A small air cylinder that tips a bucket hangs from a fixed pivot and swings a few degrees at each stroke; this part is the moving half of that pivot. It turns on a bronze bush of 8.85 mm outside diameter, between a collar and a washer 30.6 mm apart, and carries the 32 mm square plate on the cylinder's end, where two screw heads beside the pivot leave 15 mm between them. The cylinder pushes and pulls with up to 141 N, its rod eye 148 mm below the pivot may wander no more than 1 mm sideways, and because food passes underneath the joint runs without grease; five a year.

Sideways wander comes from the play in the bore divided by the sleeve's length, and from the end play. With a 9 mm bore on the 8.85 mm bush and a length of 30.3 mm, tilt alone can move the eye 0.15 / 30.3 x 148 = 0.73 mm. A sleeve of 10 mm would allow 2.2 mm. So I fill the gap between collar and washer and keep 0.15 mm free at each end.

That end play adds to the tilt, so the eye can wander 0.73 + 0.15 = 0.88 mm. A sleeve of 30 mm would leave 0.3 mm free at each end and let the eye wander 0.74 + 0.3 = 1.04 mm, 0.04 mm over the limit.

The same length keeps the bearing pressure low: 141 / (8.85 x 30.3) = 0.5 MPa, which suits a dry bronze bush.

Outside it is 14 mm, the most that passes between the screw heads with some room, and this leaves a 2.5 mm wall that can be welded to the plate. It is bright 304 bar, faced and drilled through at 8.8 mm on the lathe, with 0.5 mm chamfers. The bore is reamed to 9 mm after welding, because the weld can pull it out of true, and a drill that cuts 0.1 mm over size would add 0.5 mm to the eye's wander.

The part in build123d (millimetres):

```python
"""Pivot sleeve."""

from functools import cache
from build123d import *

EDGE = 0.5
PITCH = {3: 0.5, 4: 0.7, 5: 0.8, 6: 1, 8: 1.25, 10: 1.5, 12: 1.25}  # coarse threads, but M12 is fine
PIVOT_D = 14
PIVOT_L = 30.3  # leaves 0.15 free at each end, between collar and washer
PIVOT_BORE = 9
LOW, HIGH = (Align.CENTER, Align.CENTER, Align.MIN), (Align.CENTER, Align.CENTER, Align.MAX)
CUT = Mode.SUBTRACT
UP, DOWN, LEFT, RIGHT, FRONT, BACK = (0, 0, 1), (0, 0, -1), (-1, 0, 0), (1, 0, 0), (0, -1, 0), (0, 1, 0)
TURNS = {UP: (0, 0, 0), DOWN: (180, 0, 0), LEFT: (0, -90, 0), RIGHT: (0, 90, 0), FRONT: (90, 0, 0), BACK: (-90, 0, 0)}


def at(x, y, z, way=UP):
    """A place whose z axis points that way."""
    return Location((x, y, z), TURNS[way])


def drilled_depth(d, depth):
    return depth + 3 * PITCH[d]


@cache
def tapped(d, depth):
    """A blind tapped hole along -z, with the tapping drill's run-on."""
    with BuildPart() as hole:
        Cylinder(d / 2, depth, align=HIGH)
        Cylinder(round(d - PITCH[d] + 0.01, 1) / 2, drilled_depth(d, depth), align=HIGH)
    return hole.part


d = PIVOT_D
length = PIVOT_L
bore = PIVOT_BORE
thread = None

with BuildPart() as part:
    Cylinder(d / 2, length, align=LOW)
    chamfer(part.edges().filter_by(GeomType.CIRCLE), EDGE)
    if bore:
        Hole(bore / 2)
    else:
        with Locations(at(0, 0, length), at(0, 0, 0, DOWN)):
            add(tapped(*thread), mode=CUT)

result = part.part
```
